Forty of these a year, two per robot. Each slides under a wafer in a cassette, grips it by vacuum and carries it. Distances run from the wrist's axis, along the paddle; the wafer's centre is at 148.

Slots are 4.76 apart and wafers 0.68 thick; before droop I want 1 mm free above and below, including a 0.4 mm vacuum pad on top. The pad's port is at 97, on the centreline. Vacuum of -70 kPa arrives from above at 19. The hand clamps the root from 13 to 33, within 32 either side, with M3 threads at (19.5, ±22) and 2.5 dowels at (23.5, ±26.5).

Two sensor heads, 18 x 8 x 1.3, sit at (158, ±55), tops level with the pad's; their leads run back to the hand. The paddle must pass a 40 mm chuck under the wafer's centre. A 200 mm wafer weighs 53 g; droop up to 0.3 is acceptable. Static charge must drain from the pad. Cleanroom.

The gap between wafers is 4.08. A paddle of 1.5 with its 0.4 pad leaves 1.09 on each side, before droop. It is milled from 6061 sheet held on tape: we can machine that here, and it drains charge.

The root is 60 wide and free from 33 on. As a plain strip it droops 0.52 N x 115³ / (3 x 69 000 x 16.9), about 0.23 mm, under the wafer. Its own weight, about 0.38 N spread along it, adds 0.38 N x 115³ / (8 x 69 000 x 16.9), 0.06. That makes 0.29 at the wafer's centre, just within the 0.3. Beyond the root it widens to 118 to carry the sensor heads. Its tips are cut down to 0.6 under them, so their tops come level with the pad. The fork is 52 wide and passes the chuck with 6 each side.

Vacuum runs in a channel in the underside, 4 wide and 0.9 deep, with a rebate for a 0.3 cover strip, so nothing stands proud. Two grooves 1.5 wide take the leads.

The surface is anodised, except the root and the pad's seat, which stay bare to earth the pad.

The model, in CadQuery:

```python
"""Paddle. Its root and the pad's seat are masked from the anodising, so that the pad is earthed through the hand."""

from math import atan2, degrees, dist
import cadquery as cq


def angle_to(a, b):
    return degrees(atan2(b[1] - a[1], b[0] - a[0]))


def grid(us, vs):
    return [(u, v) for u in us for v in vs]


def both(size, about=0):
    return about - size, about + size


PIN_PLAY = 0.02  # in the piece that is lifted off them
PADDLE_T = 1.5
PADDLE_SCREWS = grid((19.5,), both(22))
PADDLE_DOWEL, PADDLE_DOWELS = (2.5, 6), grid((23.5,), both(26.5))
PADDLE_PORT_X = 19
PADDLE_HALF = ((13, 30, 2), (48, 30, 10), (115, 59, 10), (167, 59, 1), (167, 51, 1), (147.5, 51, 2))
FORK_X = 139
FORK_R = 26
PAD_X = 97
TIP = (18, 8)
TIP_AT = (158, 55)
TIP_SHELF = 0.6
CHANNEL_W, CHANNEL_DEPTH, STRIP_W, STRIP_T = 4, 0.9, 8, 0.3
LEAD_GROOVE, GROOVE_W, GROOVE_DEPTH = ((10, 12), (30, 12), (116, 55), (151, 55)), 1.5, 1  # for the sensor heads' leads


def symmetric(half):
    """A whole outline from one half, mirrored in y."""
    return [(x, y) for x, y, _ in half] + [(x, -y) for x, y, _ in reversed(half)]


def holes(points, d):
    return cq.Workplane("XY").pushPoints(points).circle(d / 2).extrude(PADDLE_T)


def slot(point, length, w, depth, turn=0):
    return cq.Workplane("XY").center(*point).slot2D(length, w, turn).extrude(depth)


CHANNEL_AT, CHANNEL_L = ((PADDLE_PORT_X + PAD_X) / 2, 0), PAD_X - PADDLE_PORT_X

t = PADDLE_T
piece = cq.Workplane("XY").polyline(symmetric(PADDLE_HALF)).close().extrude(t)
for x, y, r in PADDLE_HALF:
    piece = (
        piece.edges("|Z")
        .filter(lambda e: abs(e.Center().x - x) < 0.01 and abs(abs(e.Center().y) - y) < 0.01)
        .fillet(r)
    )

piece = piece.cut(slot((FORK_X + FORK_R, 0), 4 * FORK_R, 2 * FORK_R, t))  # passes the chuck
piece = piece.cut(
    cq.Workplane("XY", origin=(0, 0, TIP_SHELF))
    .pushPoints(grid(TIP_AT[:1], both(TIP_AT[1])))
    .rect(TIP[0], TIP[1] + 2)
    .extrude(t - TIP_SHELF)
)
piece = piece.cut(slot(CHANNEL_AT, CHANNEL_L + STRIP_W, STRIP_W, STRIP_T))
piece = piece.cut(slot(CHANNEL_AT, CHANNEL_L + CHANNEL_W, CHANNEL_W, CHANNEL_DEPTH))
for side in (-1, 1):
    way = [(x, side * y) for x, y in LEAD_GROOVE]
    for a, b in zip(way, way[1:]):
        middle = ((a[0] + b[0]) / 2, (a[1] + b[1]) / 2)
        piece = piece.cut(slot(middle, dist(a, b) + GROOVE_W, GROOVE_W, GROOVE_DEPTH, turn=angle_to(a, b)))

piece = piece.cut(holes(grid((PADDLE_PORT_X, PAD_X), (0,)), 2))
piece = piece.cut(holes(PADDLE_SCREWS, 3.2))
piece = piece.cut(holes(PADDLE_DOWELS, PADDLE_DOWEL[0] + PIN_PLAY))

result = piece
```
